Forty of these stand in a ring inside a cycloidal reducer and act as the teeth against which two hardened, lobed discs push. Each lies in a ground half-round groove of 7.002 mm diameter, between two bearing ribs 22.2 mm apart, and should be able to turn there in grease with about 0.002 mm of play; grooves vary by ±0.002 mm. About a dozen share a disc's load of 9 kN at rated torque and 22 kN at each start, and 120,000 are needed a year.

A line contact under kilonewtons needs a hard, smooth surface, and 120,000 a year need a quick blank. Bearing steel 100Cr6 wire is cropped and squared in one blow, hardened right through and ground centreless.

The pin is a plain 7 mm cylinder. With no head or step it can turn in its groove and go in either way up. At 21.8 mm it serves both discs and keeps 0.4 mm of end play between the ribs. Chamfers of 0.4 mm lead it into the groove and keep a sharp edge off the ribs.

Play of 0.002 mm is less than the 0.004 mm spread of the grooves. The pins are therefore sorted in steps of 0.001 mm, over and under size, and matched to the measured grooves.

The model, in CadQuery:

```python
"""Ring pin."""

import cadquery as cq

PIN_D = 7
PIN_L, PIN_EDGE = 21.8, 0.4  # pins are ground in grades of 0.001, to 0.006 over and under size

result = (
    cq.Workplane("XY")
    .circle(PIN_D / 2)
    .extrude(PIN_L)
    .edges("%CIRCLE")
    .chamfer(PIN_EDGE)
)
```
